A safety scanner sits in a horizontal slot round the front of a hospital robot. Behind it, the slot needs a back wall on each side that hides the inside and can be wiped.

- Datum: the drive axle for x (forward), the centreline for y.
- The slot is 70 mm high. Its ceiling is an aluminium plate that can carry the wall; its floor is a thin cover.
- The scanner's axis is at x = 411, y = 0. It must see 240° at the slot's mid-height.
- Inner end: a sheet-metal centre piece with its flank at y = 34.
- Outer end: the side cover at y = 287, where the slot ends at x = 211 in a half circle of 35 mm radius.
- A post behind reaches forward to x = 290 at y = 93.
- Wiping and fingers only.
- 400 a year, left and right together.

The slot ends in a half circle at the side cover, so the wall takes the same section: a half pipe of 34.85 mm radius, hollow toward the outside. It has no corner to trap dirt. Lips of 5 mm run on along ceiling and floor, and the upper one gives a bonding face.

For the view, the wall sweeps back by 28° from its inner end at x = 345. Its far end then lies about 125° from straight ahead, which leaves the scanner some 250°.

The wall carries nothing, so 1 mm DC01 is enough, and it rolls easily. It is laser cut with slanted ends and rolled. The edges that lie open in the slot are broken for fingers. The section is the same above and below its middle, so one piece turned over serves the other side. It is welded to the centre piece and then powder coated.

The part in FreeCAD (millimetres):

```python
"""Slot wall. Half of the hollow back wall of the lidar slot; it is swept back, so that the lidar sees 240 degrees.

It is drawn about its own axis: x runs outward along the half pipe, and z = 0 is the slot's mid-height. COVE is its place on the robot's left, from drive axle and centreline.
"""

import FreeCAD as App
import Part
from FreeCAD import Vector

BOND = 0.15  # bond line between the wall and the slot's ceiling; the same gap is left over the floor
SLOT_Z = (160, 230)
COVE_NOSE = (378, 345, 34)  # back wall of the slot: x of its nose, x of its shoulder, half width of the nose
COVE_R, COVE_T, COVE_LIP, COVE_Y, COVE_SWEEP = (SLOT_Z[1] - SLOT_Z[0]) / 2 - BOND, 1, 5, (COVE_NOSE[2] + 0.2, 285.5), 28
COVE = App.Placement(Vector(COVE_NOSE[1], COVE_Y[0], 0), App.Rotation(Vector(0, 0, 1), 90 + COVE_SWEEP)) * App.Placement(
    Vector(0, COVE_T - COVE_R, 0), App.Rotation()
)  # x is the axis of the slot's left wall


def half_slot(radius, start):
    """Lower lip, half circle and upper lip of the section, in the plane x = start."""
    a = Vector(start, -COVE_LIP, -radius)
    b = Vector(start, 0, -radius)
    c = Vector(start, radius, 0)
    d = Vector(start, 0, radius)
    e = Vector(start, -COVE_LIP, radius)
    edges = [Part.makeLine(a, b), Part.Arc(b, c, d).toShape(), Part.makeLine(d, e)]
    return edges, a, e


start, end = -50, 350
outer, outer_low, outer_high = half_slot(COVE_R, start)
inner, inner_low, inner_high = half_slot(COVE_R - COVE_T, start)
section = Part.Wire(
    outer + [Part.makeLine(outer_high, inner_high)] + inner[::-1] + [Part.makeLine(inner_low, outer_low)]
)
wall = Part.Face(section).extrude(Vector(end - start, 0, 0))

# both ends are cut parallel to the robot's centreline
span = Part.makeBox(800, COVE_Y[1] - COVE_Y[0], 100, Vector(-100, COVE_Y[0], -50))
wall = wall.common(span.transformed(COVE.inverse().toMatrix()))

result = wall
Part.show(result)
```
